Four of these hold two insulating rails, and the live busbars on them, between the side walls of an electrical cabinet. 1,600 a year.

Measure out from the side wall's inner face, and back from the rear face of the rail's web.

- Rail: a channel 60 mm wide with its flanges pointing back, 48 mm apart inside. Its end is 19.5 mm from the wall.
- Rail bolt: M8, 31.5 mm from the wall, put in and tightened from the front only.
- Wall: two M8 studs, 36 and 62 mm back, on the rail's centre line. Each has a flange at its foot, 9 mm across and 1 mm thick. The back wall is 89.5 mm back.
- The folded walls may be out by 1.5 mm.
- Live washers in the channel begin 76.5 mm from the wall. Keep 25 mm from them.
- The bracket must be earthed through the wall.
- Loads: 130 N of weight; in a short circuit 3 kN along the rail, shared with the bracket at its other end.

The bracket is an angle of 3 mm galvanised DX51D, laser cut and bent once. One leg lies on the wall, the other behind the rail.

The arm is 48 mm long, which leaves 28.5 mm to the live washers. It is 44 mm wide and so has 2 mm at each side inside the channel. A 10.5 mm hole takes a pressed-in M8 nut, so the rail bolt needs no spanner behind it.

The wall leg is 78 mm long. Its two 12 mm holes let the bracket shift 1.5 mm any way round the studs' 9 mm flanges, which is all of the walls' error. Holes of 11 mm would allow only 1 mm, 0.5 mm short. The 16 mm stud washers still cover the 12 mm holes. The bracket's powder must be kept off under the stud washers, so that the studs and nuts earth it.

In a short circuit, the bracket toward which the rail is driven carries the force along its arm: 3 kN on 132 mm² is 23 MPa. Bending at the corner is far worse: the leg first touches the wall 6 mm back, 4.5 mm behind the arm's middle, and 3 kN on that lever is 13.5 N m, or some 205 MPa. DX51D may yield a little at that, but then the bend closes on the wall and the lever shortens, so the arm still holds the rail. Pulled from the wall, the leg would bend ahead of its first stud long before 3 kN. That softness leaves the load to the opposite bracket.

The model, in FreeCAD:

```python
"""Rail bracket."""

import math

import FreeCAD as App
import Part
from FreeCAD import Vector

BODY_T = 2.5  # 12 gauge in the nearest stock sheet
WIDTH = 914
WALL = WIDTH / 2
RAIL_BOLT_X = 423
LOOSE_HOLE = 12  # 1.5 all round the studs' 9 mm flanges, for the walls' error
BRACKET_W, BRACKET_ARM, BRACKET_LEG, BRACKET_STUDS, CLINCH_HOLE = 44, 48, 78, (36, 62), 10.5
BRACKET_T = 3


def bent(t, arm, leg, z):
    """Section of sheet t thick, bent at the origin with inside radius t, at height z."""
    r = 2 * t  # outside radius

    def point(x, y):
        return Vector(x, y, z)

    def line(a, b):
        return Part.LineSegment(a, b).toShape()

    def bend(radius):
        d = radius * math.sqrt(0.5)
        return Part.Arc(point(-r, r - radius), point(-r + d, r - d), point(-r + radius, r)).toShape()

    return Part.Face(Part.Wire([
        line(point(-arm, 0), point(-r, 0)),
        bend(r),
        line(point(0, r), point(0, leg)),
        line(point(0, leg), point(-t, leg)),
        line(point(-t, leg), point(-t, r)),
        bend(t),
        line(point(-r, t), point(-arm, t)),
        line(point(-arm, t), point(-arm, 0)),
    ]))


bracket = bent(BRACKET_T, BRACKET_ARM, BRACKET_LEG, -BRACKET_W / 2).extrude(Vector(0, 0, BRACKET_W))

holes = [Part.makeCylinder(CLINCH_HOLE / 2, BRACKET_T + 2,
                           Vector(RAIL_BOLT_X - WALL + BODY_T, -1, 0), Vector(0, 1, 0))]
for y in BRACKET_STUDS:
    holes.append(Part.makeCylinder(LOOSE_HOLE / 2, BRACKET_T + 2,
                                   Vector(-BRACKET_T - 1, y, 0), Vector(1, 0, 0)))

result = bracket.cut(holes)
Part.show(result)
```
